On a mower's cutting disc, each small blade swings freely about one of these, and the owner undoes it from below to change the blade. The blade is 0.6 mm thick with a 6.2 mm hole, and the disc has a threaded M4 insert, 8 mm deep and flush with its lower face, in a 10 mm boss whose hole is open at the top; guards beside the disc end 9.4 mm below that face, and nothing may hang lower. At 3,000 rpm the blade pulls sideways with 15.5 N, everything is wet and caked with grass, and 90,000 are needed a year.

The blade must never be clamped, however hard the owner tightens. A 6 mm shoulder, 1.4 mm high, therefore lands on the insert's face and leaves the blade 0.8 mm of float.

The head is 10 mm across, so the 6.2 mm hole can't pass it, and 2.6 mm high. It ends 4 mm below the disc, well above the guards' hem. A 3 mm hexagon socket takes a common key.

The M4 thread ends 9 mm above the shoulder's face. An undercut of 3.1 mm lets the shoulder seat fully. It is the weakest section: the blade's pull acts 1.1 mm from the disc, so bending is 15.5 × 1.1 / 2.9 = 6 MPa.

A screw that works loose would throw its blade, so the thread carries a patch of threadlocker, which isn't drawn. The patch is spent once the screw is undone, so spare blades come with new screws.

Stainless 304 resists wet grass. Head, shoulder and socket are cold headed and the thread is rolled, which suits 90,000 a year. The undercut is narrower than the 3.5 mm shank that heading leaves, so it is turned before the thread is rolled.

The part in OpenSCAD (millimetres):

```openscad
// Blade screw, drawn head up; in the mower it hangs head down. z = 0 is the head's underside, and the shoulder's face, which meets the disc, is at z = -1.4.

$fn = 96;
eps = 0.01;

DECK_Z = 9;  // height of the ground under the mower
CUT_HEIGHT = 35;
BLADE_Z = DECK_Z + CUT_HEIGHT;
DISC_Z = BLADE_Z + 1.4;

BLADE_SCREW = [10, 2.6, 6, DISC_Z - BLADE_Z, 9];  // head, its height, shoulder, its height, thread's length
BLADE_SOCKET = [3, 2.2];  // across flats and depth
BLADE_RELIEF = [3.1, 1.4];  // diameter and length of the thread's undercut

head = BLADE_SCREW[0];
high = BLADE_SCREW[1];
shoulder = BLADE_SCREW[2];
step = BLADE_SCREW[3];
length = BLADE_SCREW[4];
neck = BLADE_RELIEF[0];
relief = BLADE_RELIEF[1];
round_r = 1;  // head's top edge

undercut = [[neck / 2, -step], [neck / 2, -step - relief], [2, -step - relief]];

// Half section through (radius, z), to revolve.
module section() {
    polygon(concat(
        [[0, high]],
        [for (a = [90 : -360 / $fn : 0])
            [head / 2 - round_r + round_r * cos(a), high - round_r + round_r * sin(a)]],
        [[head / 2, 0], [shoulder / 2, 0], [shoulder / 2, -step]],
        undercut,
        [[2, -step - length + 0.5], [1.5, -step - length], [0, -step - length]]
    ));
}

module socket() {
    translate([0, 0, high - BLADE_SOCKET[1]])
        cylinder(r = BLADE_SOCKET[0] / 2 / cos(30), h = BLADE_SOCKET[1] + eps, $fn = 6);
}

difference() {
    rotate_extrude() section();
    socket();
}
```
